- Seat for one needle bearing of a circuit breaker's main shaft. Four stand in line, one in each of four upright steel plates.
- Bearing: drawn cup, 42 mm outside, 20 mm long, with a wall of only 1 mm. It is pressed in.
- Plate: 4 mm thick; its round hole is cut to suit the boss, with 0.2 mm of play.
- At the two outer plates a shim of 35 × 45 mm runs against the end face and limits the shaft's end float.
- Load: an outer pole's link pushes 2,000 N on the shaft, 30 mm outside the outer bearing. The next bearing is 124 mm further in, so the outer one carries 2,000 × 154 / 124, about 2,500 N.
- The shaft turns 33° each way, 10,000 times.
- 4,000 a year.

A drawn cup takes its roundness from its seat, so it needs support over its whole 20 mm. A 4 mm plate alone would back only a fifth of that. The boss is therefore a ring as long as the bearing, turned from S235 tube, which welds readily to the plate.

The outside is 52 mm and the bore 41.96 mm, which leaves 5 mm of wall behind the thin cup and 0.04 mm of press fit. Over the full seat the load is 2,500 / (42 × 20) = 3 MPa.

The bore gets its final size after welding, in line with the other three. Four separately finished seats would carry the welding error into the shaft.

A 0.6 mm lead-in at both mouths lets the cup enter from either end. The outer edges have 1 mm chamfers, so the end face is still 50 mm across and covers the 45 mm shim.

The part in OpenSCAD (millimetres):

```openscad
// Main boss.

$fn = 192;

MAIN_BOSS_D = 52;
TIGHT = 0.04;

HK3520_OD = 42;  // outside diameter, once pressed in
HK3520_L = 20;  // width
seat = HK3520_OD;
length = HK3520_L;
outside = MAIN_BOSS_D;

edge = 1;
lead_in = 0.6;

// A ring up z, with a chamfer of edge at both ends, and one of lead_in at both mouths of the bore.
module ring(d, length, bore, edge, lead_in) {
    R = d / 2;
    r = bore / 2;
    rotate_extrude()
        polygon([
            [R - edge, 0],
            [R, edge],
            [R, length - edge],
            [R - edge, length],
            [r + lead_in, length],
            [r, length - lead_in],
            [r, lead_in],
            [r + lead_in, 0]
        ]);
}

ring(outside, length, bore = seat - TIGHT, edge = edge, lead_in = lead_in);
```
